- Moves the two lens carriers of a zoom microscope, so that the picture changes size and stays sharp.
- Datum: cam axis; z = 0 at the middle of its seat on the spindle, which is 7.04 mm in diameter and 4 mm long there. The spindle is up to 8 mm thick below the seat.
- Each carrier has a 3 mm pin pointing at the axis, reaching from 11 to 7 mm radius. Springs press the lower pin up and the upper pin down, with 1 to 5 N.
- Pin heights, for a zoom power m from 0.389 to 2.5: lower v = 13.1 - 12.5 (1 + 1/m); upper v + 55 - 12.5 (1 + m).
- Knob stops allow a turn of 315 degrees. The knob shaft is geared 1:1 to the spindle, and a 60 N spring washer under each of its two knobs brakes it.
- Room: a 22 mm hole in the carriers.
- It must turn smoothly and not drift. 2,000 a year.

The springs press the pins towards each other, so one sleeve between them can drive both, each on its own rim. No closed grooves are needed, and the springs take up all play.

The lower pin climbs 27.1 mm. The upper one rises 12 mm to m = 1 and comes back. Equal steps of power per degree would make parts of the tracks steep, so I let the angle follow 0.12 m² - 1/m. That keeps both tracks under about 40 degrees at mid-wall. Such slopes don't hold by themselves: with 5 N on each pin, the springs turn the cam with up to 45 N mm. The washers under the knobs hold it, at a friction of 0.15 and a mean radius of 4.5 mm, with 2 x 0.15 x 60 x 4.5 = 81 N mm.

The sleeve is 20.6 mm outside, which clears the carriers by 0.7 mm, and 16.6 inside. The pins cross its 2 mm wall completely. A 4 mm web with a 7 mm bore is pressed on the spindle.

Brass turns and mills cleanly and runs well against steel pins. After turning, a ball mill cuts each rim. Both tracks run on 15 degrees past the zoom's ends, and a relief slot gives the cutter a place to leave.

The model, in CadQuery:

```python
"""Cam."""

import cadquery as cq
from math import atan2, cos, degrees, radians, sin, tan

FLOOR_Z = -34.5
F_OBJECTIVE, F_OUTER, F_VARIATOR, F_TUBE, F_EYEPIECE = 100, 55, 12.5, 180, 25
POWER = [m * F_OBJECTIVE / F_TUBE * F_EYEPIECE / 250 for m in (7, 45)]  # of the variator, at 7x and 45x
LENS_Z = FLOOR_Z - 2.5
FOLLOWER_D = 3
CAM_D = 20.6
CAM_BORE = 16.6
CAM_SEAT = 7
CAM_WEB = 4
CAM_TURN = 315
CAM_Z = 4.9
RUN_ON, RELIEF_W, TRACKS = 15, 6, {-1: (CAM_TURN + 14, 0.15), 1: (CAM_TURN + 22.5, 0.6)}  # lower and upper track: the angle and depth of the cutter's relief


def zoom(power):
    """The cam's angle, and the heights of variator (lower carrier) and compensator (upper) that keep the focus, counted from CAM_Z below the cam's z = 0."""
    low, high, now = (0.12 * m**2 - 1 / m for m in (*POWER, power))  # spreads the slope evenly
    variator = LENS_Z + F_OUTER - F_VARIATOR * (1 + 1 / power)
    return CAM_TURN * (now - low) / (high - low), variator, variator + F_OUTER - F_VARIATOR * (1 + power)


VARIATOR_Z = zoom(POWER[0])[1]
CAM_ENDS = {-1: VARIATOR_Z + 0.5 - CAM_Z, 1: zoom(1)[2] - 1 - CAM_Z}


def cam_track(way):
    """Angles and heights of the lower (-1) rim, which drives the variator, or the upper (1), which drives the compensator; each runs on past the zoom's stop."""
    track, inside, rows = 1 if way < 0 else 2, CAM_BORE / 2, []
    for k in range(25):
        power = POWER[0] * (POWER[1] / POWER[0]) ** (k / 24)
        here, later = zoom(power), zoom(power + 0.001)
        slope = atan2(later[track] - here[track], radians(later[0] - here[0]) * inside)
        rows.append((here[0] + way * degrees(FOLLOWER_D / 2 * sin(slope) / inside), here[track] - CAM_Z - way * FOLLOWER_D / 2 * cos(slope), tan(slope)))
    first, last = [(a, rows[k][1] + rows[k][2] * radians(a - rows[k][0]) * inside) for k, a in ((0, -RUN_ON), (-1, CAM_TURN + RUN_ON))]
    return [first, *[row[:2] for row in rows[1:-1]], last]


def cam_blank():
    return (
        cq.Workplane("XY", origin=(0, 0, CAM_ENDS[-1]))
        .circle(CAM_D / 2)
        .extrude(CAM_ENDS[1] - CAM_ENDS[-1])
        .faces(">Z")
        .workplane()
        .cboreHole(CAM_SEAT, CAM_BORE, CAM_ENDS[1] - CAM_WEB / 2)
        .faces("<Z")
        .workplane()
        .hole(CAM_BORE, -CAM_ENDS[-1] - CAM_WEB / 2)
    )


cam = cam_blank()
for way, (angle, deep) in TRACKS.items():
    rows = cam_track(way)
    sections = [
        cq.Wire.makePolygon(
            [cq.Vector(6, 0, z), cq.Vector(12, 0, z), cq.Vector(12, 0, 45 * way), cq.Vector(6, 0, 45 * way)],
            close=True,
        ).moved(cq.Location(cq.Vector(0, 0, 0), cq.Vector(0, 0, 1), 180 - a))
        for a, z in rows
    ]
    cam = cam.cut(cq.Workplane(obj=cq.Solid.makeLoft(sections)))

    relief_z = rows[-1][1] + way * (RELIEF_W / 2 - deep)
    relief = (
        cq.Workplane("YZ")
        .workplane(offset=CAM_D / 4)
        .moveTo(0, 45 * way)
        .slot2D(2 * abs(45 * way - relief_z) + RELIEF_W, RELIEF_W, 90)
        .extrude(CAM_D / 2)
        .rotate((0, 0, 0), (0, 0, 1), 180 - angle)
    )
    cam = cam.cut(relief)

result = cam
```
